- A housing behind a fan motor that joins the motor's mounting plate to a rear bracket and holds the speed controller.
- The two faces are parallel and 129 mm apart. Each takes four M4 screws on a 54 mm circle about the fan's axis.
- The controller is 42 mm across and 75 mm long, and is screwed to the rear bracket. Three motor leads coil in the space in front of it.
- It must shed the heat of a 40 A controller. The fan's intake air flows along the outside.
- Load: 47 N of thrust and 2 N m of torque at most.
- Rain and spray; 120 a year.

A thick aluminium tube is housing, structure and heat sink at once. The outside is 63 mm and the bore 44.45 mm, which leaves 1.2 mm round the controller and a wall of 9.3 mm. The M4 threads sit near the middle of that wall, with at least 2.5 mm of metal on either side.

Seven grooves, 5 mm wide and 3 mm deep, give the outside about 28 % more surface to the intake air. They start 30 mm from the motor end and stop 22 mm from the other, clear of the threaded holes. Under each groove 6.3 mm of wall remains.

Non-hardening thermal putty of at least 1 W/(m K) fills the 1.2 mm gap along the controller's 75 mm. Air alone would pass about 0.2 W/K there, and a controller that loses 2 % of 29 A at 48 V gives off 28 W: it would stand some 130 K above the tube, less what its foot sheds into the bracket. The putty brings that step under 4 K. The controller, already on its bracket, is coated 1.5 mm thick, which takes about 15 ml, and the tube is slid over it. What the tube's end wipes off is taken away before it meets the bracket, so that the faces close metal to metal.

The load is small: 2 N m on four screws at 27 mm is 19 N each. Turning gives bore, grooves and square ends, and both ends are then tapped in a jig. The controller's temperature still has to be measured.

The part in CadQuery (millimetres):

```python
"""Nacelle."""

import cadquery as cq

WEB = 7.94
PITCH = {3: 0.5, 4: 0.7, 5: 0.8, 6: 1, 8: 1.25, 10: 1.5, 12: 1.75}
LEAD = 0.5  # lead-in chamfer
DRUM_REAR = -180
CELL_ROWS = range(17, 128, 22)
SPIDER_ROW = CELL_ROWS[3]
SPIDER_Y = DRUM_REAR - SPIDER_ROW
NACELLE_D, NACELLE_BORE, NACELLE_PCD, NACELLE_FINS = 63, 44.45, 54, range(30, 110, 12)  # thermal putty fills the bore round the controller
FIN_WIDTH, FIN_DEPTH = 5, 3
STRUT_Y = -130
NACELLE_LENGTH = STRUT_Y - SPIDER_Y - WEB / 2


def drill(z, way, d, depth):
    """Four holes on the pitch circle, going up (way 1) or down (way -1) from z."""
    return (
        cq.Workplane("XY", origin=(0, 0, z))
        .polarArray(NACELLE_PCD / 2, 0, 360, 4)
        .circle(d / 2)
        .extrude(way * depth)
    )


def tap(z, way, size, depth):
    """A blind thread, with its core hole three pitches deeper."""
    core = drill(z, way, round(size - PITCH[size], 1), depth + 3 * PITCH[size])
    return drill(z, way, size, depth).union(core)


def make_nacelle():
    body = (
        cq.Workplane("XY")
        .circle(NACELLE_D / 2)
        .circle(NACELLE_BORE / 2)
        .extrude(NACELLE_LENGTH)
        .edges("%CIRCLE")
        .chamfer(LEAD)
    )
    grooves = (
        cq.Workplane("XZ")
        .pushPoints([(NACELLE_D / 2, z + FIN_WIDTH / 2) for z in NACELLE_FINS])
        .rect(2 * FIN_DEPTH, FIN_WIDTH)
        .revolve(360, (0, 0, 0), (0, 1, 0))
    )
    return (
        body.cut(grooves)
        .cut(tap(0, 1, 4, 12))
        .cut(tap(NACELLE_LENGTH, -1, 4, 10))
    )


result = make_nacelle()
```
